This piece fills the gap between a survey aircraft's fuselage and its removable port wing, and carries the fixed half of the wing's connections. 200 a year.

Datum: leading edge of the wing's root section; y aft, z up.
- Root section: chord 279, 12% thick, 3% camber, 100 from the aircraft's centre plane.
- Fuselage side: curved, about 10 to 30 inboard of that face; nose-up angle between chord and fuselage axis 4.5°.
- Two carbon sleeves pass through: 22 across at y 107, z 7.5; 12 across at y 196, z 6. They carry the wing's bending.
- Plug at y 161, z 7: body 28 x 11, flange 38 x 11, to float 1.5 each way; its keeper is 55 x 17, 1.5 thick. Leads need an 18 hole.
- Latch pin at y 79, z 12, on an M4 stud, pulled outward with 8 N by the canted rotors.
- Rain, 45 °C.

The outer face copies the wing's root section, and the surface then swells toward the fuselage on a curve, which would reach 11 mm at 40 from the centre. The trailing edge runs aft three times as fast as the swell. The inner end is cut to the fuselage skin with a 0.15 bond line.

The sleeves get bores of 22.3 and 12.3, bonded, so they and not the fairing take the bending. The plug sits in a pocket of 41 x 14, which gives its flange 1.5 on every side, behind a recess 4 deep for the keeper, with two pilot holes. A 5 mm hole, 9 deep, takes a metal M4 insert for the latch pin.

Between these places three cells are hollow, under skins of 2 mm or more, open toward the fuselage so that powder gets out. The middle cell runs past the front end of the keeper's recess, so a block of 58 x 20 is left solid there. The recess is 55.3 x 17.3, which leaves a wall of 1.35. With a block of the keeper's own 55 x 17 the recess would break 0.15 into the cell, and rain would get in. A curved body with pockets from one side and a scribed face on the other is work for sintered PA12. It is painted.

CAD program (CadQuery, mm):

```python
"""Port fairing. x to port from the aircraft's centre plane, y aft with the root section's leading edge at 361, z up from that edge."""

import math
import cadquery as cq

GLUE = 0.15  # bond line
SEAM = 0.18  # gap between two shells
FAR = 400  # length of a cut that goes right through
NOSE_HEIGHT, HULL_RISE = 161, 2.5
HULL_DRAFT = 1
HULL_ROWS = [  # y, half width, height above the axis, depth below it, fullness above, fullness below
    (0, 0, 0, 0, 2, 2), (12, 25, 27, 21, 2.1, 2.1), (40, 46, 51, 38, 2.3, 2.2), (90, 65, 73, 55, 2.5, 2.3),
    (160, 79, 90, 68, 2.6, 2.4), (260, 89, 101, 79, 2.6, 2.4), (380, 93, 103, 88, 2.6, 2.4), (520, 91, 94, 94, 2.6, 2.4),
    (660, 80, 78, 91, 2.6, 2.4), (800, 63, 62, 78, 2.5, 2.3), (940, 46, 48, 59, 2.4, 2.2), (1080, 34, 37, 42, 2.2, 2.1),
    (1180, 28, 30, 31, 2.1, 2), (1255, 24.5, 24.5, 24.5, 2, 2), (1300, 24.5, 24.5, 24.5, 2, 2)]
HULL_STATIONS = (45, 57, 72, 90, 110, 134, 160, *range(190, 1240, 35), 1240, 1255, 1272, 1290)
WING_Y, WING_Z, INCIDENCE = 450, 225.5, 2
ROOT_X = 100
ROOT_LEAD, ROOT_TRAIL = 361, 640
THICK = 12  # per cent of the chord
CAMBER = 3  # per cent of the chord
WING_EDGE = 2.3  # thickness of the trailing edge; both skins run out to it
FAIRING_ROWS = [(ROOT_X, 0), (95, 0.8), (89, 2.6), (81, 5.5), (70, 8.5), (56, 10.5), (40, 11)]  # x, swell round the root section
MAIN_JOINER, REAR_JOINER = (468, 7.5, 20, 16), (557, 6, 10, 8)  # y, z, outside, inside
JOINER_PLAY = 0.1
SLEEVE_WALL = 0.95
PLUG = (28, 11)
PLUG_DEPTH = 9
ROOT_PLUG = (522, 7)
KEEPER_SINK = 4
KEEPER_T = 1.5
KEEPER_RIM = 1.5
KEEPER_LAP = 2
KEEPER_EDGE = 3.5


class Mount:
    """A plug that mates blind floats in a sponge sleeve, its flange caught between the floor of its pocket and a screwed keeper"""
    def __init__(self, body, play):
        self.body = body
        self.play = play  # to each side

    @property
    def flange(self):
        return self.body[0] + 2 * (2 * self.play + KEEPER_LAP), self.body[1]

    @property
    def pitch(self):
        return self.flange[0] + 2 * (self.play + KEEPER_EDGE)

    @property
    def keeper(self):
        return self.pitch + 2 * KEEPER_EDGE, self.body[1] + 2 * (self.play + KEEPER_RIM)


WING_MOUNT = Mount(PLUG, 1.5)
WIRE_HOLE = 18
LATCH_Y = 440
LATCH_Z = 12


def curve(points):
    return cq.Edge.makeSpline(points, parameters=list(range(len(points))))


def closed(*runs):
    """A wire through each run of points in turn, with straight lines between the runs."""
    edges = []
    for run, following in zip(runs, runs[1:] + runs[:1]):
        edges.append(curve(run))
        if (run[-1] - following[0]).Length > 1e-6:
            edges.append(cq.Edge.makeLine(run[-1], following[0]))
    return cq.Wire.assembleEdges(edges)


def loft(wires):
    return cq.Workplane(obj=cq.Solid.makeLoft(wires))


def grown(size, margin):
    return size[0] + 2 * margin, size[1] + 2 * margin


def oval(angle, fullness):
    """A point of the unit section: fullness 2 is a circle, more is squarer."""
    c, s = math.cos(math.radians(angle)), math.sin(math.radians(angle))
    r = (abs(c) ** fullness + abs(s) ** fullness) ** (-1 / fullness)
    return r * c, r * s


def hull_row(y):
    """The fuselage's sizes at y, on a curve through its rows that never overshoots them."""
    at = [math.sqrt(row[0]) for row in HULL_ROWS]
    k = max(i for i, row in enumerate(HULL_ROWS[:-1]) if row[0] <= y)
    step = at[k + 1] - at[k]
    t, sizes = (math.sqrt(y) - at[k]) / step, []
    for column in list(zip(*HULL_ROWS))[1:]:
        rates = [(b - a) / (q - p) for a, b, p, q in zip(column, column[1:], at, at[1:])]
        slopes = [rates[0], *(2 * p * q / (p + q) if p * q > 0 else 0 for p, q in zip(rates, rates[1:])), rates[-1]]
        sizes.append((1 + 2 * t) * (1 - t) ** 2 * column[k] + t * t * (3 - 2 * t) * column[k + 1]
                     + step * t * (1 - t) * ((1 - t) * slopes[k] - t * slopes[k + 1]))
    return sizes


def hull_skin(y, angle):
    half, top, _, fullness, _ = hull_row(y)
    x, z = oval(angle, fullness)
    z *= top
    return cq.Vector(x * (half - z * math.tan(math.radians(HULL_DRAFT))), y, z)


def hull_normal(y, angle):
    along = hull_skin(y + 0.05, angle) - hull_skin(y - 0.05, angle)
    return along.cross(hull_skin(y, angle + 0.05) - hull_skin(y, angle - 0.05)).normalized()


def hull_point(y, angle, depth=0):
    """The point of the section at y that lies depth under the skin."""
    normal = hull_normal(y, angle)
    return hull_skin(y, angle) - cq.Vector(normal.x, 0, normal.z) * (depth / (normal.x ** 2 + normal.z ** 2))


def upper_hull(depth, past=3):
    """The upper half, running on by an angle past the parting plane."""
    angles = [(180 + 2 * past) * k / 18 - past for k in range(19)]
    return loft([closed([hull_point(y, a, depth) for a in angles]) for y in HULL_STATIONS])


def foil_point(x, trail, v, depth=0):
    """A point of a four-digit section: v runs from -1 at the lower trailing edge through 0 at the nose to 1."""
    def skin(v):
        u, chord = 1 - math.cos(v * math.pi / 2), trail - ROOT_LEAD
        half = THICK / 20 * (0.2969 * math.sqrt(u) - 0.126 * u - 0.3516 * u ** 2 + 0.2843 * u ** 3 - 0.1036 * u ** 4)
        mean = CAMBER / 100 * (1 - ((u - 0.4) / (0.4 if u < 0.4 else 0.6)) ** 2)
        return cq.Vector(x, ROOT_LEAD + chord * u, chord * mean + math.copysign(chord * half + WING_EDGE / 2 * u, v))

    along = (skin(min(v + 1e-4, 1)) - skin(max(v - 1e-4, -1))).normalized()
    return skin(v) + cq.Vector(0, along.z, -along.y) * depth


def round_nose(share):
    return math.acos(1 - share) * 2 / math.pi


def foil_run(x, trail, start, end, depth, count):
    return [foil_point(x, trail, start + (end - start) * k / count, depth) for k in range(count + 1)]


def foil_wire(x, trail, depth=0):
    return closed(foil_run(x, trail, -1, 1, depth, 28))


def foil_cell(x, depth, start, end):
    """The room between the skins, from one share of the chord to another."""
    a, b = round_nose(start), round_nose(end)
    return closed(foil_run(x, ROOT_TRAIL, a, b, depth, 8), foil_run(x, ROOT_TRAIL, -b, -a, depth, 8))


def across_wing(y, z, x=0):
    return cq.Workplane("YZ", origin=(x, y, z))


def sleeve_d(joiner):
    return joiner[2] + JOINER_PLAY + 2 * SLEEVE_WALL


JOINERS = (MAIN_JOINER, REAR_JOINER)


def root_plug(height):
    """The plug's workplane, at that height over the middle of the seam."""
    return across_wing(*ROOT_PLUG, ROOT_X + SEAM / 2 + height)


def plug_pocket(start, end, size):
    return root_plug(start).rect(*size).extrude(end - start)


# the fairing's skin, cut to sit on the fuselage
fairing = loft([foil_wire(x, ROOT_TRAIL + 3 * swell, -swell) for x, swell in FAIRING_ROWS])
hull = (
    upper_hull(-GLUE)
    .rotate((0, 0, 0), (1, 0, 0), HULL_RISE)
    .translate((0, 0, NOSE_HEIGHT - WING_Z))
    .rotate((0, WING_Y, 0), (1, WING_Y, 0), INCIDENCE)
)
fairing = fairing.cut(hull)

# hollow cells
wall = plug_pocket(-PLUG_DEPTH - 3.5, 1, grown(WING_MOUNT.keeper, 1.5))  # a wall parts the keeper's recess from the cells
for shares in ((0.03, 0.25), (0.45, 0.51), (0.75, 0.88)):
    room = loft([foil_cell(x, 2, *shares) for x in (30, ROOT_X - 2)])
    fairing = fairing.cut(room.cut(wall))

# joiner sleeves
for joiner in JOINERS:
    fairing = fairing.cut(across_wing(*joiner[:2]).circle(sleeve_d(joiner) / 2 + GLUE).extrude(FAR))

# the plug's pocket, the keeper's recess, and the pilot holes of its screws
fairing = (
    fairing
    .cut(plug_pocket(-PLUG_DEPTH - 0.05, 5, grown(WING_MOUNT.flange, WING_MOUNT.play)))
    .cut(root_plug(-KEEPER_SINK).slot2D(*grown(WING_MOUNT.keeper, GLUE)).extrude(KEEPER_SINK + 5))
    .cut(root_plug(KEEPER_T - KEEPER_SINK).rarray(WING_MOUNT.pitch, 1, 2, 1).circle(1.7 / 2).extrude(-8))
)

# wire hole and latch pin
fairing = (
    fairing
    .cut(across_wing(*ROOT_PLUG).circle(WIRE_HOLE / 2).extrude(ROOT_X - PLUG_DEPTH + 1))
    .cut(across_wing(LATCH_Y, LATCH_Z, ROOT_X - 9).circle(5 / 2).extrude(10))
)

result = fairing
```
